Inside an oil-filled feed gearbox, a steel hub must run free on a ground shaft of 20.01 mm whenever its clutch is open, at up to 620 rpm relative speed and almost no load. With the clutch closed, hub and shaft turn together, and a gear on the hub presses down with about 740 N over one end. The hub's bore is 30 mm in diameter and 76 mm long; one bearing piece goes into each end. 600 pieces a year.

Load and sliding never come together here, so a plain bronze bush is enough. I turn it from CuSn12, 25 mm long. With the full 740 N on one bush, the pressure is 740 / (20 x 25) = 1.5 MPa. Two bushes leave about 26 mm of the hub's bore open between them.

The outside is 30.03 mm, a light press fit in the hub. Pressing it in closes the bore by about the same 0.03 mm, so I bore it to 20.09 mm beforehand. It then ends near 20.06 mm, with 0.05 mm of running play on the shaft, and needs no reaming afterwards. Both ends are chamfered 0.3 mm, so it starts straight and can go in either way round.

The part in build123d (millimetres):

```python
"""Overload hub bush."""

from functools import cache
from math import dist
from build123d import *

def outline(corners):
    """A face through corners (u, v) or (u, v, radius)."""
    face = Face(Wire.make_polygon([c[:2] for c in corners]))
    for u, v, r in (c for c in corners if len(c) == 3 and c[2]):
        face = face.fillet_2d(r, [min(face.vertices(), key=lambda corner: dist((corner.X, corner.Y), (u, v)))])
    return face if face.normal_at().Z > 0 else -face


def lathe(profile, mode=Mode.ADD):
    """Revolves a profile of (diameter, z) or (diameter, z, radius) about z."""
    revolve(outline([(p[0] / 2, *p[1:]) for p in profile]).moved(Plane.XZ.location), Axis.Z, mode=mode)


def stepped(steps, bore=0, start=0, edge=0.5):
    """Turns steps of (diameter, z at which it ends) from z = start, with both ends chamfered."""
    profile, z = [], start
    for d, end in steps:
        profile += [(d, z), (d, end)]
        z = end
    first, last = steps[0][0], steps[-1][0]
    lathe([(bore, start), (first - 2 * edge, start), (first, start + edge), *profile[1:-1], (last, z - edge), (last - 2 * edge, z), (bore, z)])


@cache
def sleeve(outer, bore, length):
    with BuildPart() as piece:
        stepped([(outer, length)], bore, edge=0.3)
    return piece.part


RUN = 0.05
PRESS = 0.03
SEAT = 0.011  # on a gear shaft's bearing seats, k5
LOOSE_BUSH_D, LOOSE_JOURNALS = 30, (25 - RUN, 20 + SEAT)  # of the rapid wheel and the overload hub, which run free while their clutch is open
journal = LOOSE_JOURNALS[1]

result = sleeve(LOOSE_BUSH_D + PRESS, round(journal + RUN + PRESS, 2), 25)
```
